On the right side of a couch robot's elbow, a round cover hides the motor's tail and carries a holder for a 30 mm hose, and staff must be able to pull it off by hand to wind the motor in an emergency. It sits in a recess 328 mm across and 3 mm deep whose floor is a ledge from 300 mm outwards, with eight magnets flush in the ledge on a 314 mm circle, each good for about 38 N on steel; the motor's tail ends 6 mm behind that floor. The holder has an 8 mm foot with two M6 clearance holes 66 mm apart, centred on the cover, and the hose drags along the cover 36 mm above its face. The yearly number is 20.

The magnets need steel, so this is a disc of DC01 sheet, laser-cut, ground at the edge and painted white. At 3 mm thick it fills the recess flush, and at 326 mm across it has 1 mm of play. The recess's wall, not the magnets, stops the hose from dragging it sideways.

Together the magnets hold 8 × 38 = 304 N. Tipping the cap over its edge takes 304 × 0.163 = 50 N m, which is about 1,270 N of drag at the hose.

That is too much for the emergency. The cap lies flush with a 1 mm gap round it, so no finger gets behind its edge, and the holder is the only grip. Pulled at one of the holder's screws, 163 + 33 = 196 mm from the far edge, the cap takes 50 / 0.196 = about 250 N, which not everyone on the staff can pull. So the designer of the forearm, whose ledge this is, is asked to leave out every other magnet, with its pocket. The four that stay hold 152 N: the pull falls to about 125 N, and the hose can still drag with about 635 N. The cap itself is the same for four magnets as for eight.

The holder needs threads that 3 mm of sheet can't give. Two self-clinching M6 nuts go into 8.7 mm holes, 33 mm either side of the middle. They stand 4 mm behind the sheet and leave 2 mm to the motor's tail. The outer edge has a 0.5 mm chamfer, which spares fingers a sharp edge but gives them no hold.

The part in OpenSCAD (millimetres):

```openscad
// Hose cap. The right cap, which carries a hose clamp.

$fn = 360;

BREAK = 0.5;  // chamfer on turned edges, and on cut ones that a hand meets
CLINCH_D = 8.7;  // hole for an M6 self-clinching nut
eps = 0.01;

CAP_D = 326;
CAP_T = 3;
CLAMP_POINTS = [[0, 33], [0, -33]];
CAP_EDGE = [[CAP_D / 2, CAP_T - BREAK], [CAP_D / 2 - BREAK, CAP_T]];
CAP = [[0, 0], [CAP_D / 2, 0], each CAP_EDGE, [0, CAP_T]];

// Holes for self-clinching nuts, which stand on the sheet's far side.
module clinched(points, d, sheet) {
    for (p = points)
        translate([p[0], p[1], -eps])
            cylinder(d = d, h = sheet + 2 * eps);
}

difference() {
    rotate_extrude() polygon(CAP);
    clinched(CLAMP_POINTS, CLINCH_D, CAP_T);
}
```
